Two of these, face to face, hold an M3 screw under a robot's screwdriver until the bit pushes it through. Datum: bit axis x 0, underside of the nose body z 0.

- Screws arrive head up by air blast: head 5.6 mm, length 8 to 16 mm. They leave a 6.5 mm bore at z −9.5 and must stay upright.
- The 4 mm bit follows each screw through.
- Pivot: 2 mm pin at x 9.3, z 8, across a slot 10.2 mm wide. Swing available: 4.5°.
- A 4 mm spring pushes outward with 13 N at z 19, between x 3.5 and 9.5.
- A flat of the nose body at x 6.18, z 0 to 3, centres the closed pair.
- The tip works at z −37, beside clamps and on steps, so it should be slim.
- Up to 1.8 million screws a year pass through.

Wear decides the material: 42CrMo4, with the whole throat hardened to 50 HRC. Each jaw is milled from both sides, and the throat is cut from the parting face.

The throat opens at 7.5 mm, wider than the bore above, so a screw meets no edge. It narrows to 6.5 mm, which keeps the head upright, and ends in a 40° cone with a 3.2 mm mouth. The thread passes and the head stays.

To let a 5.6 mm head out, each half must move √(2.8² − 1.6²) = 2.3 mm. At the mouth's upper end, 42.5 mm below the pin, that is 3.1°, within the 4.5°. The spring acts 11 mm above the pin, so it closes the tip with 13 × 11 / 45 = 3.2 N.

The two jaws shut against each other at x 0. The inner face at x 6.2 then stands 0.02 mm off the nose's flat, which keeps the pair central at the tip within 0.02 × 45 / 8 = 0.11 mm, besides the play on the pins. Outside, the jaw tapers from 10 mm wide to 6 mm at the tip.

CAD program (OpenSCAD, mm):

```openscad
// Jaw.

$fn = 96;
eps = 0.01;

FREE = 0.03;
LEAD_IN = 0.3;
PASSAGE = 6.5;
SPOUT_L = 9.5;
JAW_W = 10;
JAW_L = 37;
JAW_X = [6.2, 12.4];
JAW_TAIL = 23;
JAW_PIN_Z = 8;
JAW_SPRING_Z = 19;
JAW_PIN_X = (JAW_X[0] + JAW_X[1]) / 2;
JAW_SPRING_X = [3.5, 9.5];

SPRING_SEAT = 4.4;
JAW_TOP = -SPOUT_L - 0.5;
JAW_FUNNEL = 7.5;
FUNNEL_L = 3;
JAW_MOUTH = 3.2;
MOUTH_L = 2.5;
THROAT_ANGLE = 40;
JAW_TIP = [2.5, 3];
JAW_TAPER_Z = -24;
JAW_THROAT = [
    [JAW_FUNNEL / 2, JAW_TOP],
    [PASSAGE / 2, JAW_TOP - FUNNEL_L],
    [PASSAGE / 2, MOUTH_L - JAW_L + (PASSAGE - JAW_MOUTH) / 2 / tan(THROAT_ANGLE / 2)],
    [JAW_MOUTH / 2, MOUTH_L - JAW_L],
    [JAW_MOUTH / 2, -JAW_L]
];

inner = JAW_X[0];
outer = JAW_X[1];
TAIL_R = 1;
HEEL_R = 1.6;
taper = [[JAW_TIP[1], -JAW_L], [JAW_W / 2, JAW_TAPER_Z], [JAW_W / 2, JAW_TAIL]];

// Points of an arc about a centre, from one angle to another.
function arc(centre, r, from, to, steps = 24) =
    [for (i = [0:steps])
        let (a = from + (to - from) * i / steps)
        centre + r * [cos(a), sin(a)]];

function mirrored(half) =
    [for (i = [len(half) - 1:-1:0]) [-half[i][0], half[i][1]]];

// The jaw seen from the side, in x, z.
module side_profile() {
    polygon(concat(
        [[0, -JAW_L], [JAW_TIP[0], -JAW_L], [outer, -4]],
        arc([outer - TAIL_R, JAW_TAIL - TAIL_R], TAIL_R, 0, 90),
        [[inner, JAW_TAIL]],
        arc([inner - HEEL_R, JAW_TOP + HEEL_R], HEEL_R, 0, -90),
        [[0, JAW_TOP]]
    ));
}

module body() {
    intersection() {
        rotate([90, 0, 0])
            linear_extrude(JAW_W + 2 * eps, center = true)
                side_profile();
        translate([-eps, 0, 0])
            rotate([90, 0, 90])
                linear_extrude(outer + 2 * eps)
                    polygon(concat(taper, mirrored(taper)));
    }
}

module throat() {
    rotate_extrude()
        polygon(concat(
            [[0, JAW_TOP + eps], [JAW_FUNNEL / 2, JAW_TOP + eps]],
            JAW_THROAT,
            [[JAW_MOUTH / 2, -JAW_L - eps], [0, -JAW_L - eps]]
        ));
}

// A reamed through hole with a lead-in, going up from z = 0.
module ream(d, depth) {
    rotate_extrude()
        polygon([
            [0, -eps],
            [d / 2 + LEAD_IN + eps, -eps],
            [d / 2, LEAD_IN],
            [d / 2, depth + eps],
            [0, depth + eps]
        ]);
}

difference() {
    body();
    throat();
    translate([JAW_PIN_X, JAW_W / 2, JAW_PIN_Z])
        rotate([90, 0, 0])
            ream(2 + FREE, JAW_W);
    translate([inner - eps, 0, JAW_SPRING_Z])
        rotate([0, 90, 0])
            cylinder(d = SPRING_SEAT, h = JAW_SPRING_X[1] - inner + eps);
}
```
